The carriage of a stone polishing machine slides on two hardened profile rails, each 34 wide and 3,880 long, held by 49 M8 x 30 screws at 80 spacing that reach 13 beyond the rail's base. Each rail needs a straight, flat seat on the front of a welded box beam with 12 walls, with the seat's face 15.5 from the beam and the two rails 280 apart. The carriage's overhang pulls a rail off its seat with about 3 kN, welding bends the beam, and 120 seats are needed a year.

A welded beam is never straight enough for a profile rail, so the seat must be machined after welding. The pad starts as 50 x 20 flat bar in S235, sawn to 3,880. It is welded to the beam, stress-relieved with it, and milled down to 15.5 in one setting with the other pad. The 4.5 of stock takes up the distortion.

A width of 50 leaves 8 on each side of the rail, so the welds stay off the seat. The M8 threads go right through the pad, and the screws use 13 of its 15.5. The core drill may run a little into the beam's 12 wall, but doesn't pierce it, so no water gets in through 98 holes.

The threads are drilled in the same setting as the milling, so the rows follow the milled face.

CAD program (CadQuery, mm):

```python
"""Guide pad."""

import cadquery as cq

PAD_W = 50
PAD_T = 15.5
GUIDE_L = 3880
GUIDE_SCREWS = [(k - 24) * 80 for k in range(49)]

result = (
    cq.Workplane("XZ")
    .rect(GUIDE_L, PAD_W)
    .extrude(PAD_T)
    .faces("<Y")
    .workplane()
    .pushPoints([(x, 0) for x in GUIDE_SCREWS])
    .hole(8)
)
```
